Each tine of a bag gripper's fork needs a stiffener behind it, six to a fork and 3,600 a year. It fits the corner between a horizontal plate above, which reaches 113 mm back, and an upright 4 mm sheet in front; from that corner, the tine's 16 mm round leg lies against the sheet's rear face from 221 to 264 mm down, and then bends away forward. Under the plate, 28 and 78 mm behind the sheet, the heads of M6 screws stand 2.5 mm from the outer faces of the second and fifth ribs; they go in after welding. The tine brings 121 N, its share of a 25 kg bag and of a press on it, acting 187 mm ahead of the sheet's rear face. All are welded together, work in salt dust and are thrown back and forth with the fork, so they should be light.

The bending has to travel from the tine's leg up to the plate, so the rib is a tapered gusset: 110 mm deep under the plate and 28 mm at its foot. A step of 16 mm lets the tine's leg in, and the last 12 mm of the foot lies behind it and can be welded to it. The second and fifth ribs are welded to the plate on their inner faces only, as a 3 mm fillet on the outer face would foul the screw heads.

Three holes of 64, 46 and 30 mm follow the taper and take about 1 kg out of a fork. The weakest section is just above the tine's leg, where the rib is 41 mm deep. The load there is 121 N x 0.208 m = 25 N m, and with a section modulus of 1,140 mm³ that gives 22 MPa. Even a bag that rests on two tines only is no danger.

In 4 mm stainless 304 the rib matches the sheet that it is welded to. It is cut flat by laser and tumbled to take off the sharp edges.

The model, in FreeCAD:

```python
"""Fork rib."""

import FreeCAD as App
import Part
from FreeCAD import Vector

ADAPTER = (330, 260, 20)
BEAM = (40, 80)
BEAM_Z = -ADAPTER[2] - BEAM[1]
CARRIAGE_H = 40
FORK_PLATE = (540, 120, 8)
FORK_TOP = BEAM_Z - CARRIAGE_H - FORK_PLATE[2]
FORK_WALL_H = 280
FORK_SHEET = 4
TINE_D = 16
TINE_Z = -444
TINE_UP = 75

tine_top = TINE_Z + TINE_UP - FORK_TOP
points = [(0, 0), (-110, 0), (-28, 16 - FORK_WALL_H), (-TINE_D, 16 - FORK_WALL_H), (-TINE_D, tine_top), (0, tine_top)]
outline = Part.makePolygon([Vector(x, y, 0) for x, y in points + points[:1]])
rib = Part.Face(outline).extrude(Vector(0, 0, FORK_SHEET))
for x, y, d in ((-48, -50, 64), (-36, -122, 46), (-27, -178, 30)):
    rib = rib.cut(Part.makeCylinder(d / 2, FORK_SHEET, Vector(x, y, 0)))

result = rib
Part.show(result)
```
